Each arm of a spraying drone folds at its root. This part joins the arm tube to the hinge.

Datum: fork web, arm axis; x outward, y toward the fold.
- Fork gap 52.4 mm. Pin at (20, 35), in two 12 mm bushes with 1 mm flanges.
- Tube 40 x 36 mm, starting at x = 65, with a 5.2 mm hole in its top and its bottom at x = 140; its bore stays clear.
- Stop screws reach x = 0.6 at y = -12, z = ±20.5.
- An 8 mm thick lever hooks an 8 mm cross pin at (50, -36). A plunger (M10 x 1) at (79, -41) locks it; a switch (M5 x 0.5) at (60.5, -28.5) senses it. The switch's lead, with a 6.5 mm plug, enters the barrel at x = 27 on the lever's side.
- Fold 120 degrees, ending on the web. A 6 mm plunger then enters this part, from either face, at the place that lies at (8.4, 21.2) while the arm is open.
- Leads and hose bend round the pin at 18 mm radius or more.
- Load: 430 N up at x = 765.
- 8,000 a year; crop chemicals.

The pin sees 430 N x 0.745 m = 320 N m, and the shape changes from a thin barrel to a heavy knuckle. A 6061 forging gives sound metal through that change and saves most of the cutting at 8,000 a year.

The knuckle is solid around the pin and milled to 50 mm, which leaves 0.4 mm in the fork over the bush flanges. The barrel is 47 mm outside with a 40.2 mm socket, 85 mm deep, for a bonded tube. Where it leaves the knuckle it would see about 63 MPa even without the tube's help. Two short M5 screws back up the glue and stop in the tube's wall. The knuckle and the lug meet the barrel in 2 mm fillets: a die does not form sharp inside corners soundly, and they would notch the barrel where it is bent most. The barrel's inner end and the lug's edges are rounded, so that the fillets run on round them. The low screw bosses and the step to the barrel's thicker mouth are still drawn with sharp inside corners, which need rounding too before the die is cut.

A 34 mm way passes the cables, and a groove of 18.5 mm radius guides them round the pin. The lug has a 10 mm slot for the lever. A milled heel meets the web at 120 degrees, which brings a 6.5 mm hole over the holding plunger. Both faces have that hole, so the part works either way up.

The model, in CadQuery:

```python
"""Hinge sleeve."""

import math
import cadquery as cq

FOLD = 120
LEAD_IN = 0.8  # chamfer of slots, forks and sockets
HINGE_AT = (20, 35)
CATCH_AT = (50, -36)
CATCH_D = 8
KNUCKLE_R = 18
HEEL_SPAN = (3, 16)
FORMER_R, FORMER_D = 18.5, 20  # a groove round the knuckle, over which the folded leads bend, and the hose over them
STAY_R = 18
STAY_ANGLE = -10
STAY_D = 6
STAY_STROKE = 6
SET_GAP = 0.6
PLUNGER_AT = (79, -41)
PLUNGER_THREAD = 10
SWITCH_AT = (60.5, -28.5)
SWITCH_LEAD_X = 27
SWITCH_HOLE = 7
LUG_H = 24
FORGE_DRAFT = 3
FORGE_STOCK = 1
FORGE_FILLET = 2  # where the knuckle and the lug meet the barrel
BARREL_EDGE, LUG_EDGE = 6, 1.5  # outside edges, rounded so that the fillets run on round them
SLEEVE_L, SLEEVE_D, SLEEVE_H, SOCKET_FROM, SLEEVE_BOLT_X = 150, 47, 50, 65, 140
BUSH_D = 12
LEVER_SLOT = 10
TUBE_D = 40
TUBE_BORE = 36
GLUE_GAP = 0.1


def tan(degrees):
    return math.tan(math.radians(degrees))


def polar(r, degrees, centre=(0, 0)):
    return centre[0] + r * math.cos(math.radians(degrees)), centre[1] + r * math.sin(math.radians(degrees))


def outline(points, z=0, inset=0):
    """A closed wire through points (x, y) or (x, y, radius), moved inward by inset, its corners rounded."""
    corners = [cq.Vector(p[0], p[1], z) for p in points]
    hand = math.copysign(1, sum(a.cross(b).z for a, b in zip(corners, corners[1:] + corners[:1])))
    ends, arcs = [], []
    for k, corner in enumerate(corners):
        come = (corner - corners[k - 1]).normalized()
        go = (corners[(k + 1) % len(corners)] - corner).normalized()
        turn = math.atan2(come.cross(go).z, come.dot(go))
        left = cq.Vector(0, 0, 1).cross(come + go).normalized()
        corner = corner + left * (hand * inset / math.cos(turn / 2))
        radius = points[k][2] if len(points[k]) > 2 else 0
        radius = radius and max(radius - inset * hand * math.copysign(1, turn), 0.5)
        reach = radius * abs(math.tan(turn / 2))
        ends.append((corner - come * reach, corner + go * reach))
        crown = corner + left * math.copysign(radius / math.cos(turn / 2) - radius, turn)
        arcs.append([cq.Edge.makeThreePointArc(ends[-1][0], crown, ends[-1][1])] if radius else [])
    edges = []
    for k in range(len(corners)):
        edges += [*arcs[k], cq.Edge.makeLine(ends[k][1], ends[(k + 1) % len(corners)][0])]
    return cq.Wire.assembleEdges(edges)


def prism(points, height, draft):
    """The outline at z = 0, narrowing upward."""
    wires = [outline(points), outline(points, height, tan(draft) * height)]
    return cq.Workplane(obj=cq.Solid.makeLoft(wires, True))


def slab(x0, x1, y0, y1, z0, z1):
    return cq.Workplane("XY", origin=(x0, y0, z0)).box(x1 - x0, y1 - y0, z1 - z0, centered=False)


def drilled(at, along, d, depth, tap=0, thread=0, sink=0, ream=0):
    """A drilled hole: depth is to the full diameter, thread the tapped depth."""
    r, mouth = (ream or d) / 2, (tap or ream or d) / 2
    wall = [(sink / 2, -0.5), (sink / 2, 0), (mouth, sink / 2 - mouth)] if sink else [(mouth, -0.5)]
    wall += [(mouth, thread), (r, thread)] if tap else []
    profile = [(0, -0.5), *wall, (r, depth), (0, depth + r / tan(59))]
    tool = cq.Workplane("XZ").polyline(profile).close().revolve(360, (0, 0), (0, 1))
    plane = cq.Plane(origin=at, xDir=(1, 0, 0), normal=along)
    return tool.val().moved(plane.location)


UP, DOWN = (0, 0, 1), (0, 0, -1)
TAP_DRILL = {3: 2.5, 4: 3.3, 5: 4.2, 6: 5, 8: 6.8, 10: 8.5}
PITCH = {3: 0.5, 4: 0.7, 5: 0.8, 6: 1, 8: 1.25, 10: 1.5}


def tapped(at, along, size, thread):
    return drilled(at, along, TAP_DRILL[size], thread + 2 * PITCH[size], size, thread)


STAY_HOLE = polar(STAY_R, STAY_ANGLE - FOLD, HINGE_AT)  # in the knuckle's cheeks


def on_heel(along, stock=0):
    """A place on the face that meets the web at the end of the fold."""
    return polar(along, 90 - FOLD, polar(HINGE_AT[0] + stock, 180 - FOLD, HINGE_AT))


FORGE_END = 2.5  # stock on the two ends and on the heel, at the parting
FORGED_HEEL = [on_heel(along, FORGE_END) for along in HEEL_SPAN]
HEEL = [(HINGE_AT[0], HINGE_AT[1] + HINGE_AT[0]), (*on_heel(0), 8), on_heel(HEEL_SPAN[1] + 8)]  # milled: it sets the knuckle's hole over the stay
KNUCKLE_BACK, KNUCKLE_END, KNUCKLE_TOP = SET_GAP - FORGE_END, 72, HINGE_AT[1] + KNUCKLE_R
KNUCKLE = [
    (KNUCKLE_BACK, -18.5, 3),
    (KNUCKLE_BACK, 25, 3),
    (HINGE_AT[0] - KNUCKLE_R, 31, 4),
    (HINGE_AT[0] - KNUCKLE_R, KNUCKLE_TOP, KNUCKLE_R),
    (*FORGED_HEEL[0], 8),
    (*FORGED_HEEL[1], 3),
    (52.5, 26, 8),
    (KNUCKLE_END, 14, 4),
    (KNUCKLE_END, -14, 4),
    (60, -18.5, 4),
]
CATCH_LUG = [
    (CATCH_AT[0] - 14, -12),
    (CATCH_AT[0] - 8, CATCH_AT[1] - 8, 7),
    (PLUNGER_AT[0] + 9, PLUNGER_AT[1] - 11, 9),
    (PLUNGER_AT[0] + 15, -12),
]
SLOT_FLOOR, CABLE_WAY, SLEEVE_BOSS = -SLEEVE_D / 2 - 0.5, TUBE_BORE - 2, 26
SLEEVE_HOLES = [
    drilled((*HINGE_AT, SLEEVE_H / 2), DOWN, BUSH_D - 0.2, SLEEVE_H + 2, ream=BUSH_D, sink=BUSH_D + 1),
    drilled((*HINGE_AT, -SLEEVE_H / 2), UP, BUSH_D - 0.2, 1, sink=BUSH_D + 1),
    drilled((*CATCH_AT, LUG_H / 2), DOWN, CATCH_D - 0.2, LUG_H + 2, ream=CATCH_D - 0.02, sink=CATCH_D + 1),
    *(tapped((SLEEVE_BOLT_X, 0, s * SLEEVE_BOSS), (0, 0, -s), 5, 8) for s in (-1, 1)),
    drilled((SWITCH_LEAD_X, -SLEEVE_D / 2, 0), (0, 1, 0), SWITCH_HOLE, 8),
    *(drilled((*STAY_HOLE, s * SLEEVE_H / 2), (0, 0, -s), STAY_D + 0.5, STAY_STROKE + 1, sink=STAY_D + 1) for s in (-1, 1)),  # both cheeks: two arms have it turned over
    *(drilled((*at, LUG_H / 2), DOWN, d - pitch, LUG_H + 4, d, LUG_H + 2)
      for at, d, pitch in ((PLUNGER_AT, PLUNGER_THREAD, 1), (SWITCH_AT, 5, 0.5))),
]


def on_barrel(edge):
    points = [edge.positionAt(t) for t in (0, 0.5, 1)]
    return (
        edge.geomType() != "CIRCLE"
        and points[1].z > 0.1
        and all(math.hypot(p.y, p.z) < SLEEVE_D / 2 + 0.01 for p in points)
    )


def sleeve_forging():
    """The knuckle is solid: it carries 320 N m from the tube to the pin."""
    barrel = (
        cq.Workplane("XY")
        .moveTo(4, 0)
        .lineTo(4, SLEEVE_D / 2 - BARREL_EDGE)
        .tangentArcPoint((4 + BARREL_EDGE, SLEEVE_D / 2), relative=False)
        .lineTo(SLEEVE_L - 18, SLEEVE_D / 2)
        .lineTo(SLEEVE_L - 16, 25)
        .lineTo(SLEEVE_L + 4, 25)
        .lineTo(SLEEVE_L + 4, 0)
        .close()
        .revolve(360, (0, 0), (1, 0))
    )
    lug = prism(CATCH_LUG, LUG_H / 2, FORGE_DRAFT)
    lug = lug.faces(">Z").edges("not >Y").fillet(LUG_EDGE)  # all but the edge inside the barrel

    # the half above the parting, then its mirror image
    half = (
        barrel.intersect(slab(0, SLEEVE_L + FORGE_END, -30, 30, 0, 30))
        .union(prism(KNUCKLE, SLEEVE_H / 2 + FORGE_STOCK, FORGE_DRAFT))
        .union(lug)
    )
    half = half.edges().filter(on_barrel).fillet(FORGE_FILLET)
    bolt_boss = cq.Workplane("XY").moveTo(SLEEVE_BOLT_X, 0).circle(7).extrude(SLEEVE_BOSS, taper=FORGE_DRAFT)
    return half.union(bolt_boss).mirror("XY", union=True)


r, way_r = TUBE_D / 2 + GLUE_GAP, CABLE_WAY / 2

heel = cq.Solid.extrudeLinear(outline([*HEEL, (HEEL[-1][0], 60)], -30), [], cq.Vector(0, 0, 60))

socket = (
    cq.Workplane("XY")
    .polyline([
        (0, 0),
        (0, way_r + LEAD_IN + SET_GAP),
        (SET_GAP + LEAD_IN, way_r),
        (SOCKET_FROM, way_r),
        (SOCKET_FROM, r),
        (SLEEVE_L - LEAD_IN, r),
        (SLEEVE_L + 1, r + LEAD_IN + 1),
        (SLEEVE_L + 1, 0),
    ])
    .close()
    .revolve(360, (0, 0), (1, 0))
)

groove = (
    cq.Workplane("YZ", origin=(*HINGE_AT, 0))
    .moveTo(-FORMER_R - FORMER_D / 2, 0)
    .circle(FORMER_D / 2)
    .revolve(90, (0, 0), (0, -1))
)

sleeve = (
    sleeve_forging()
    .intersect(slab(SET_GAP, SLEEVE_L, -60, 60, -30, 30))
    .cut(slab(0, KNUCKLE_END + 2, -60, 60, SLEEVE_H / 2, 30))
    .cut(slab(0, KNUCKLE_END + 2, -60, 60, -30, -SLEEVE_H / 2))
    .cut(slab(30, 100, -60, SLOT_FLOOR, -LEVER_SLOT / 2, LEVER_SLOT / 2))
    .cut(heel)
    .cut(socket)
    .cut(groove)
)
for hole in SLEEVE_HOLES:
    sleeve = sleeve.cut(hole)

result = sleeve
```
